A servo motor hangs on its machine by this bracket, which also carries the shaft's fixed bearing under 383 N across and 98 N along the axis, either way. Measured back from the mounting face, the machine needs a 60 mm square, four M5 screws on a 70 mm circle with 8.5 mm heads behind the flange, and a pilot 50 h7 standing 3 mm forward; inside come an oil seal 36 × 5.4 mm ending at 3 mm, a ball bearing 35 × 11 mm starting at 6.2 mm with a 1.5 mm circlip before it, and, from 20 mm, the potted winding. At 16.5 mm the bracket meets a frame with a 55 mm bore, sealed against coolant, and four M3 tie screws arrive there on a 62 mm circle at 58.5° and every 90°; we need 60,000 a year.

At 60,000 a year a die-cast A380 blank pays for its tool, and machining is left to fits, joint faces and holes. Pilot, flange face, seal bore and bearing seat are turned in one chucking, so the shaft runs true to the machine.

The bores step down from the front: 36 mm for the seal, 35.05 mm where the bearing slips through, then the 34.99 mm seat, each with a lead-in. The bearing rests on a shoulder 2.5 mm wide, and the circlip's groove in front holds it the other way.

Behind the 6.5 mm flange the corners are sunk, leaving about 1 mm round each screw head. Eight ribs, 2.2 mm thick at their tops, tie the bearing's hub to the rim, with cored pockets between them that keep the walls even. The hub ends at 18.7 mm, 1.3 mm short of the winding's resin. The spigot's groove squeezes a 1 mm O-ring to 0.8 mm. An undercut at the pilot's root lets a sharp-edged bore seat flat.

CAD program (FreeCAD, mm):

```python
"""Front bracket."""

import math
import FreeCAD as App
import Part
from FreeCAD import Vector

SIDE = 60
RECESS = 10.5  # the four corner channels clear M5 socket screws and their key
RECESS_R = 5
EDGE_R = 0.8
DRAFT = 1
CORE_DRAFT = 2.5
LEAD_IN = 0.4
FRONT_L = 16.5
FLANGE_T = 6.5
FLANGE_R = 4
ROOT_R = 1
BOLT_PCD = 70
BOLT_HOLE = 5.8
PILOT_D = 49.99
PILOT_H = 3
UNDERCUT_W, UNDERCUT_DEPTH = 1.2, 0.2  # at the pilot's root
SCREW_PCD = 62
COVER_ANGLE = 31.5
TIE_ANGLE = 90 - COVER_ANGLE
M3_DRILL = 2.5
M3_DEPTH = 7
M3_DRILLED = 9
FRONT_BORE = 55
SPIGOT_L = 2.8
SPIGOT_PLAY = 0.03
SPIGOT_WALL = 2.4
SPIGOT_BEVEL = 1  # inside the tip, away from the winding
GROOVE_FROM = 0.5
GROOVE_W = 1.4
GROOVE_DEPTH = 0.8
SEAL_D = 36
SEAL_SEAT = 3  # behind the flange face
SEAL_CHAMFER = 1
FRONT_BEARING = (15, 35, 11, 6)  # 6202, fixed
FRONT_BEARING_AT = 6.2
FRONT_SHOULDER = FRONT_BEARING_AT + FRONT_BEARING[2]
FRONT_SEAT_D = FRONT_BEARING[1] - 0.01  # M6; with the k5 journal it takes 9 um of the 11 to 25 that a C3 bearing has
FRONT_LAND_D = FRONT_BEARING[1] + 0.05  # ahead of the circlip's groove, where the ring slips through
SEAT_LEAD_IN = 0.6
FRONT_WEB_D = 30
BORE_CLIP_GROOVE = 37
BORE_CLIP_SLOT = 1.6
FRONT_HUB_D = 41
FRONT_FLOOR = 4.5
FRONT_RIBS = 8
FRONT_HUB_END, FRONT_RIB_TOP = 18.7, 17  # the end turns lie 2 clear of hub and spigot, and 3.5 of the ribs
RIB_T = 2
ORIGIN, Z_AXIS = Vector(0, 0, 0), Vector(0, 0, 1)


def polar(radius, angle):
    return radius * math.cos(math.radians(angle)), radius * math.sin(math.radians(angle))


def on_circle(pcd, count, first):
    return [polar(pcd / 2, first + 360 * k / count) for k in range(count)]


def slope(length, angle):
    return length * math.tan(math.radians(angle))


def half_section(*corners):
    """The section of a round feature, from corners given as diameter and z."""
    points = [Vector(d / 2, 0, z) for d, z in corners]
    return Part.Face(Part.makePolygon(points + points[:1]))


def line(a, b):
    return Part.LineSegment(a, b).toShape()


def arc(a, b, c):
    return Part.Arc(a, b, c).toShape()


def rounded_square(side, radius, z):
    a, b = side / 2, side / 2 - radius
    m = b + radius * math.sqrt(0.5)
    edges = []
    for c, s in ((1, 0), (0, 1), (-1, 0), (0, -1)):
        p = [Vector(c * x - s * y, s * x + c * y, z) for x, y in ((a, -b), (a, b), (m, m), (b, a))]
        edges += [line(p[0], p[1]), arc(p[1], p[2], p[3])]
    return Part.Wire(edges)


def spigot_corners(bore, face, way):
    """A spigot's outside, from the joint face to its tip, with the O-ring's groove."""
    d, floor = bore - SPIGOT_PLAY, bore - 2 * GROOVE_DEPTH
    run = [(d, 0), (d, GROOVE_FROM), (floor, GROOVE_FROM), (floor, GROOVE_FROM + GROOVE_W), (d, GROOVE_FROM + GROOVE_W),
           (d, SPIGOT_L - LEAD_IN), (d - 2 * LEAD_IN, SPIGOT_L)]
    return [(across, face + way * along) for across, along in run]


def blind_holes(places, z, way, d, depth, drill, drilled):
    """Tapped holes that enter the face at z, each with the drill's run-on and point."""
    hole = half_section((0, 0), (d, 0), (d, way * depth), (drill, way * depth), (drill, way * drilled),
                        (0, way * (drilled + slope(drill / 2, 20)))).revolve(ORIGIN, Z_AXIS, 360)
    return [hole.translated(Vector(x, y, z)) for x, y in places]


def pocket_outline(inset, z):
    """The round-cornered outline of a pocket between two ribs, drawn in by inset."""
    half = 180 / FRONT_RIBS
    radius = 1.8 - inset
    outer = FRONT_BORE / 2 - SPIGOT_WALL - inset
    inner = FRONT_HUB_D / 2 + inset
    corners = []
    for reach, turn in ((outer - radius, 0), (inner + radius, 180)):
        angle = half - math.degrees(math.asin((RIB_T / 2 + inset + radius) / reach))
        x, y = polar(reach, angle)
        start, end = angle + turn, half + 90
        offsets = [polar(radius, a) for a in (start, (start + end) / 2, end)]
        corners.append([Vector(x + dx, y + dy, z) for dx, dy in offsets])
    o, i = corners
    low_o, low_i = [[Vector(p.x, -p.y, p.z) for p in corner] for corner in corners]
    return Part.Wire([
        arc(low_o[0], Vector(outer, 0, z), o[0]),
        arc(o[0], o[1], o[2]),
        line(o[2], i[2]),
        arc(i[2], i[1], i[0]),
        arc(i[0], Vector(inner, 0, z), low_i[0]),
        arc(low_i[0], low_i[1], low_i[2]),
        line(low_i[2], low_o[2]),
        arc(low_o[2], low_o[1], low_o[0]),
    ])


def front_pockets():
    """The cored pockets between the front bracket's ribs, and the recess that sets ribs and hub back from the end turns"""
    tip, mouth = FRONT_L + SPIGOT_L, FRONT_BORE - 2 * SPIGOT_WALL
    recess = half_section((0, FRONT_HUB_END), (FRONT_HUB_D - 2 * SPIGOT_BEVEL, FRONT_HUB_END), (FRONT_HUB_D + 2 * SPIGOT_BEVEL, FRONT_RIB_TOP),
                          (mouth - 2 * SPIGOT_BEVEL, FRONT_RIB_TOP), (mouth + 2 * SPIGOT_BEVEL, tip), (0, tip)).revolve(ORIGIN, Z_AXIS, 360)
    recess = recess.makeFillet(EDGE_R, [e for e in recess.Edges if e.CenterOfMass.z < FRONT_RIB_TOP + 0.01])
    pocket = Part.makeLoft([pocket_outline(0, tip), pocket_outline(slope(tip - FRONT_FLOOR, CORE_DRAFT), FRONT_FLOOR)], True, True)
    pocket = pocket.makeFillet(EDGE_R, [e for e in pocket.Edges if e.CenterOfMass.z < FRONT_FLOOR + 0.01])
    return [recess] + [pocket.rotated(ORIGIN, Z_AXIS, 360 * k / FRONT_RIBS) for k in range(FRONT_RIBS)]


def front_body(length):
    """The flange's square, with the four corner channels sunk to its back and every edge round them blended."""
    channel = Part.makeLoft([rounded_square(2 * (RECESS + slope(z, DRAFT)), RECESS_R + slope(z, DRAFT), z) for z in (FLANGE_T, length)], True, True)
    channel = channel.makeFillet(ROOT_R, [e for e in channel.Edges if e.CenterOfMass.z < FLANGE_T + 0.01])
    body = Part.makeLoft([rounded_square(SIDE - 2 * slope(z, DRAFT), FLANGE_R - slope(z, DRAFT), z) for z in (0, length)], True, True)
    body = body.cut([channel.translated(Vector(x, y, 0)) for x in (-SIDE / 2, SIDE / 2) for y in (-SIDE / 2, SIDE / 2)])
    # the channels' edges on the outside of the square
    rims = []
    for e in body.Edges:
        c = e.CenterOfMass
        if FLANGE_T - EDGE_R < c.z < length - EDGE_R and max(abs(c.x), abs(c.y)) > SIDE / 2 - 2:
            rims.append(e)
    return body.makeFillet(EDGE_R, rims)


def pilot_corners():
    """The pilot from its face to its root, with the undercut that lets a sharp-edged bore seat on the flange."""
    root = PILOT_D - 2 * UNDERCUT_DEPTH
    return [(PILOT_D - 2 * LEAD_IN, -PILOT_H), (PILOT_D, LEAD_IN - PILOT_H), (PILOT_D, -UNDERCUT_W), (root, -UNDERCUT_W / 2), (root, 0)]


def front_bore_corners():
    """Seal bore, the circlip's land, and the bearing's seat to its shoulder, each with a lead-in"""
    return [(SEAL_D + 2 * SEAL_CHAMFER, -PILOT_H), (SEAL_D, SEAL_CHAMFER - PILOT_H), (SEAL_D, SEAL_SEAT),
            (FRONT_LAND_D + LEAD_IN, SEAL_SEAT), (FRONT_LAND_D, SEAL_SEAT + LEAD_IN), (FRONT_LAND_D, FRONT_BEARING_AT - BORE_CLIP_SLOT),
            (FRONT_SEAT_D + SEAT_LEAD_IN, FRONT_BEARING_AT), (FRONT_SEAT_D, FRONT_BEARING_AT + SEAT_LEAD_IN), (FRONT_SEAT_D, FRONT_SHOULDER)]


tip = FRONT_L + SPIGOT_L
pilot = half_section((0, -PILOT_H), *pilot_corners(), (0, 0)).revolve(ORIGIN, Z_AXIS, 360)
spigot = half_section((0, FRONT_L), *spigot_corners(FRONT_BORE, FRONT_L, 1), (0, tip)).revolve(ORIGIN, Z_AXIS, 360)
bracket = front_body(FRONT_L).fuse([pilot, spigot]).removeSplitter()

bore = half_section((0, -PILOT_H), *front_bore_corners(), (FRONT_WEB_D, FRONT_SHOULDER), (FRONT_WEB_D, tip), (0, tip)).revolve(ORIGIN, Z_AXIS, 360)
bracket = bracket.cut(bore)
bracket = bracket.cut(Part.makeCylinder(BORE_CLIP_GROOVE / 2, BORE_CLIP_SLOT, Vector(0, 0, FRONT_BEARING_AT - BORE_CLIP_SLOT)))
for pocket in front_pockets():
    bracket = bracket.cut(pocket)
bracket = bracket.cut([Part.makeCylinder(BOLT_HOLE / 2, PILOT_H + tip, Vector(x, y, -PILOT_H)) for x, y in on_circle(BOLT_PCD, 4, 45)])
bracket = bracket.cut(blind_holes(on_circle(SCREW_PCD, 4, TIE_ANGLE), FRONT_L, -1, 3, M3_DEPTH, M3_DRILL, M3_DRILLED))

result = bracket.removeSplitter()
Part.show(result)
```
